Two drives move a robot's shoulder: one in the torso swings the arm fore and aft, one in the arm lifts it sideways. This bracket links their outputs.

Origin where the axes cross; x outward along the first, y forward along the second, in mm.

- Each output has a bearing ring of bore 30, a nose of 30 standing 1.9 beyond its face, three 4 mm pins at radius 11.4 standing 3.6 beyond the nose, and three M4 threads on a 21 circle, midway between the pins. One pin points forward on the first output, and outward on the second.
- First output: looks outward, ring face at x −52; fixed parts reach x −48.
- Second output: looks backward, ring face at y −28. The arm's barrel, radius 33, ends at y −32, and its seal runs on a 34 hub.
- A loose lid will cover the back from y −40.
- Both drives peak at 12 N m; a fall can push 1.8 kN inward along the raised arm.
- Annual need: 1,000.

The fall sizes this part. The arm's push runs at y 0, and the weakest section, across the angle's corner, lies about 34 mm further back, so it bends with 1.8 × 34 = 61 N m. The rounding outside leaves it 4.8 mm thick, and it is 48 high: 61,000 / (48 × 4.8² / 6) = 331 MPa, and some 360 with its edges rounded. That needs 7075, and an angle milled from solid has no joint at the corner.

The inner leg is a 6 mm pad, 1 mm clear of the fixed parts. The back leg passes 1 mm behind the arm's barrel. Each has a 34 mm boss that reaches its bearing's ring, takes the nose and pins, and clamps 3 mm of metal under the screws. The back boss has a chamfered edge, to lead it into the seal.

The screw heads are sunk in both legs. Those at the back are reached from behind, and the lid hides them. The outer corner is rounded with 16 mm and its edges with 5, since this is what strikes the ground.

The model, in CadQuery:

```python
"""Shoulder bracket. It is screwed to the pitch output, and holds the roll output."""

import math
import cadquery as cq

SHOULDER_X = 170
LEAD_IN = 0.4
EASY = 0.03  # E7: holes that a pin slides into are reamed so much over
CLEARANCE = 4.5
COUNTERBORE = 7.5

PILOT = 2
DOWEL = 4
BORE = 30  # of both crossed roller bearings
PIN = 4  # the planets' pins; those of the output stage run on through the carrier as its dowels
ORBIT = 0.4 * (90 + 24) / 4
OUTPUT_CIRCLE = 21
GRIP = 3
SMALL_PROUD, SMALL_SEAT = 2, 6  # the bearing stands out of the housing; thickness of the link's flange
SHOULDER_PROUD, SHOULDER_SEAT = 8, 12
SHOULDER_FACE = 110
SHOULDER_HALF = 32
SHOULDER_BACK = -44
BRACKET_R = 29
BRACKET_PAD_R = 24
BRACKET_EDGE = 5
BRACKET_CORNER = 16
BLANK = 4


def band(work, circles):
    """The outline of a band laid anticlockwise round (x, y, radius); a negative radius is a hollow, 0 a sharp corner."""
    runs = []
    for (ax, ay, ar), (bx, by, br) in zip(circles, circles[1:] + circles[:1]):
        heading = math.atan2(by - ay, bx - ax) - math.asin((br - ar) / math.hypot(bx - ax, by - ay))
        ox, oy = math.sin(heading), -math.cos(heading)
        runs.append(((ax + ox * ar, ay + oy * ar), (bx + ox * br, by + oy * br)))
    work = work.moveTo(*runs[0][0])
    for (_, end), (following, _) in zip(runs, runs[1:] + runs[:1]):
        work = work.lineTo(*end)
        if math.dist(end, following) > 1e-6:
            work = work.tangentArcPoint(following, relative=False)
    return work.close()


def drive_hub(body, at, proud, root, through, open_bearing=False):
    """On a driven link: the boss that clamps the bearing's inner ring, its pilot, the dowel holes and the screws."""
    pilot, nose = BORE / 2, proud + PILOT
    head = nose + GRIP
    rim = [(pilot + 2, proud)]
    if open_bearing:
        rim = [(pilot + 2 - LEAD_IN, proud), (pilot + 2, proud + LEAD_IN)]  # led into the seal
    boss = (
        cq.Workplane(cq.Plane(at.origin, at.xDir, at.yDir * -1))
        .polyline(
            [(0, nose), (pilot, nose), (pilot, proud + LEAD_IN), (pilot + LEAD_IN, proud)]
            + rim
            + [(pilot + 2, root), (0, root)]
        )
        .close()
        .revolve(360, (0, 0, 0), (0, 1, 0))
    )
    dowel_face = cq.Workplane(cq.Plane(at.origin + at.zDir * nose, at.xDir, at.zDir * -1))
    screw_face = cq.Workplane(at).workplane(offset=through)
    hole = PIN + EASY
    return (
        body.union(boss)
        .copyWorkplane(dowel_face)
        .polarArray(ORBIT, 0, 360, 3)
        .cskHole(hole, hole + 2 * LEAD_IN, 90, depth=DOWEL + 1)
        .copyWorkplane(screw_face)
        .polarArray(OUTPUT_CIRCLE / 2, 60, 360, 3)
        .cboreHole(CLEARANCE, COUNTERBORE, through - head, depth=through - nose)
    )


SHOULDER_PITCH_DRIVE = cq.Plane((SHOULDER_FACE - SHOULDER_X, 0, 0), (0, 1, 0), (1, 0, 0))
SHOULDER_ROLL_DRIVE = cq.Plane((0, SMALL_SEAT - SHOULDER_HALF, 0), (1, 0, 0), (0, -1, 0))


def bracket_outside():
    """An angle from the pitch output round to the back of the shoulder, rounded all along its outer edge."""
    inner = SHOULDER_FACE - SHOULDER_X + SHOULDER_SEAT + 1
    front, r, half = -SHOULDER_HALF - 1, BRACKET_R, BRACKET_PAD_R
    floor = band(
        cq.Workplane("XZ", origin=(0, front, 0)),
        [(0, 0, r), (-36, half + 55, -55), (inner, half, 0), (inner, -half, 0), (-36, -half - 55, -55)],
    ).extrude(front - SHOULDER_BACK)
    wall = band(
        cq.Workplane("YZ", origin=(inner, 0, 0)),
        [(0, 0, half), (SHOULDER_BACK, half, 0), (SHOULDER_BACK, -half, 0)],
    ).extrude(6)
    return (
        floor.union(wall)
        .edges("<X and <Y")
        .fillet(BRACKET_CORNER)
        .faces("<X or <Y or <(1,1,0)")
        .edges("not |Z")
        .fillet(BRACKET_EDGE)
    )


blank = cq.Workplane("XZ", origin=(0, SHOULDER_BACK + BLANK, 0)).rect(120, 80).extrude(BLANK + 1)
part = bracket_outside().cut(blank)
part = drive_hub(part, SHOULDER_PITCH_DRIVE, SHOULDER_PROUD, SHOULDER_SEAT + 1, SHOULDER_SEAT + 7)
part = drive_hub(part, SHOULDER_ROLL_DRIVE, SMALL_PROUD, SMALL_SEAT + 1, 30, open_bearing=True)

result = part
```
